- A thumb on this piece frees the removable top cover of a pool cleaner; let go, it latches by itself.
- Datum, mm: its pivot axis; x from the centre, y rearward, z up.
- Cover: cheeks at x ±27 to ±29 with slots 4.3 wide, open below. The notch round the piece begins at z 5, where it is 55 wide, and its sides lean in 10°. A rib 12 wide, at y 18.5 to 20, stops the piece's tail at z 11.5 against the spring.
- The visible face continues the cover's nose, from y 8, z 25 down to y −11.6, z −16.5.
- Chassis: catch edge 21 wide at y −5.8, z −11. Lifting the cleaner pulls 20 N there.
- A flat bracket closes the slots at z −2.2. It carries a 6 mm spring at y 14, which is 11.1 long when latched and pushes up with 3.2 N.
- Wet hands, chlorine, sun; 50,000 a year.

It is pivot, spring lever and hook at once, and it slides on plastic under water, so I mould it in acetal. The grade must be UV-stabilised, since plain acetal chalks and turns brittle in the sun. The skin is 2.4 mm thick and clears its notch by 0.6 mm.

Two ears carry 4 mm trunnions, which enter the cheeks' slots from below. A tail reaches back over the spring: 3.2 N at 14 mm gives 45 N mm to close it. Pressing swings it 15 degrees and moves the hook's tip 3.3 mm. The ears' undersides are cut to that angle, so they land flat on the bracket as a stop.

Ten ribs give a wet thumb grip. They sit where a push square to the face passes above the pivot, so even the lowest one opens the latch. The hook is 18 mm wide. Its upper face slopes along the swing, and a ramp beneath lets it snap in when the cover is lowered.

The part in CadQuery (millimetres):

```python
"""Release button, drawn where it sits in the cleaner: y is rearward, z is up from the ground, and the pivot axis lies at y -93, z 98."""

import math
import cadquery as cq

WALL = 2.5
FINE_DRAFT = 0.6
BUTTON_FACE = [(-78, 127.5), (-90, 120), (-98.6, 113.3), (-104.3, 104), (-105.3, 94), (-104.6, 81.5)]
BUTTON_X, BUTTON_LEAN, BUTTON_RIBS = 29.5, 8, 10
PIVOT, TRUNNION_D, EAR_X, CHEEK_X, BUTTON_SWING = (-93, 98), 4, 22.5, 27, 15  # the pivot lies below the line of a push on any rib
BRACKET_Z = PIVOT[1] - TRUNNION_D / 2 - 0.15
LATCH_SPRING_Y = -79
TAIL_Z = 107
CATCH = (-98.8, 87)
CATCH_SLOPE = (PIVOT[0] - CATCH[0] + 1) / (PIVOT[1] - CATCH[1])


def slope(degrees):
    return math.tan(math.radians(degrees))


def side(x):
    """The plane across the cleaner at x; u is y and v is z."""
    return cq.Workplane("YZ", origin=(x, 0, 0))


def level(z):
    return cq.Workplane("XY", origin=(0, 0, z))


def station(y):
    """The upright plane at y that faces rearward; u is z and v is x."""
    return cq.Workplane("ZX", origin=(0, y, 0))


def face_row(inset):
    """The points (y, z) of the button's face, moved inward by inset. They run from the top to the foot."""
    lengths = [0.0]
    for a, b in zip(BUTTON_FACE, BUTTON_FACE[1:]):
        lengths.append(lengths[-1] + math.dist(a, b))
    curve = cq.Edge.makeSpline([cq.Vector(*p) for p in BUTTON_FACE], parameters=lengths)
    ways = [curve.tangentAt(s, mode="parameter") for s in lengths]
    return [(p[0] - way.y * inset, p[1] + way.x * inset) for p, way in zip(BUTTON_FACE, ways)]


def button_room(inset=0.0):
    """The notch in the nose. Its sides lean in, and its rear face lets the button's top swing down."""
    radius, flare = 7, math.atan(0.02)
    half = math.pi / 4 + flare / 2  # half the angle of a rear corner
    leg = radius / math.tan(half)

    def plan(z):
        x, y = BUTTON_X - inset - (z - 81) * slope(BUTTON_LEAN), -83.5 - 2.4 * inset + (123 - z) * 2
        front = x + 0.02 * (y + 130)
        side_x, side_y = x + leg * math.sin(flare), y - leg * math.cos(flare)
        mid_x, mid_y = x - leg + radius * math.cos(half), y - radius + radius * math.sin(half)
        return (
            level(z)
            .moveTo(-front, -130)
            .lineTo(front, -130)
            .lineTo(side_x, side_y)
            .threePointArc((mid_x, mid_y), (x - leg, y))
            .lineTo(-x + leg, y)
            .threePointArc((-mid_x, mid_y), (-side_x, side_y))
            .close()
            .val()
        )

    return cq.Solid.makeLoft([plan(76), plan(132)], True)


def button_skin(inset):
    """What lies behind the button's face."""
    row = face_row(inset)
    return (
        side(-60)
        .spline(row)
        .lineTo(row[-1][0] + 0.2, 70)
        .lineTo(-60, 70)
        .lineTo(-60, row[0][1] + 8)
        .close()
        .extrude(120)
    )


y, z = PIVOT
button = button_skin(0)
face = cq.Edge.makeSpline([cq.Vector(*p) for p in BUTTON_FACE])
for k in range(BUTTON_RIBS):
    at, way = face.positionAt(0.21 + 0.042 * k), face.tangentAt(0.21 + 0.042 * k)
    half = BUTTON_X - 4 - (at.y - 81) * slope(BUTTON_LEAN)
    rib = side(-half).moveTo(at.x - 0.7 * way.y, at.y + 0.7 * way.x).circle(2.2 / 2).extrude(2 * half)
    button = button.union(rib)
button = button.intersect(button_room(0.6)).cut(button_skin(2.4))

foot_z = BUTTON_FACE[-1][1]
foot = (
    station(-110)
    .polyline([
        (135, -BUTTON_X), (foot_z + 9, -BUTTON_X + 0.7), (foot_z, -BUTTON_X - 0.1),
        (foot_z, BUTTON_X + 0.1), (foot_z + 9, BUTTON_X - 0.7), (135, BUTTON_X),
    ])
    .close()
    .extrude(40)
    .edges("|Y and <Z")
    .fillet(2.5)
)
button = button.intersect(foot)

# ears, tail and hook
ears = (
    station(y - 11)
    .pushPoints([(z + 5.15, -EAR_X), (z + 5.15, EAR_X)])
    .rect(13.7, 2.8)
    .extrude(22, taper=FINE_DRAFT)
)
heel = z - (z - BRACKET_Z) / math.cos(math.radians(BUTTON_SWING))  # pressed home, the ears lie flat on the bracket
ears = ears.cut(
    side(-30)
    .polyline([(y, heel), (y + 12, heel + 12 * slope(BUTTON_SWING)), (y + 12, heel - 1), (y, heel - 1)])
    .close()
    .extrude(60)
)
tail = (
    station(-104)
    .moveTo(TAIL_Z + WALL / 2 + 0.03, 0)
    .rect(WALL + 0.54, 16)
    .extrude(104 + LATCH_SPRING_Y + 6.5, taper=FINE_DRAFT)
)
hook = (
    side(-9)
    .polyline([
        (CATCH[0] - 6, CATCH[1] - 0.35 + 6 * CATCH_SLOPE), (CATCH[0], CATCH[1] - 0.35), (CATCH[0], CATCH[1] - 1),
        (CATCH[0] - 3.6, CATCH[1] - 4.6), (CATCH[0] - 6, CATCH[1] - 4.7),
    ])
    .close()
    .extrude(18)
)
button = button.union(ears.union(tail).union(hook).intersect(button_skin(1)))

for hand in (-1, 1):
    trunnion = side(hand * EAR_X).moveTo(*PIVOT).circle(TRUNNION_D / 2).extrude(hand * (CHEEK_X + 2 - EAR_X))
    shoulder = side(hand * EAR_X).moveTo(*PIVOT).circle((TRUNNION_D + 1.6) / 2).extrude(hand * (CHEEK_X - 0.4 - EAR_X))
    button = button.union(trunnion).union(shoulder)

result = button
```
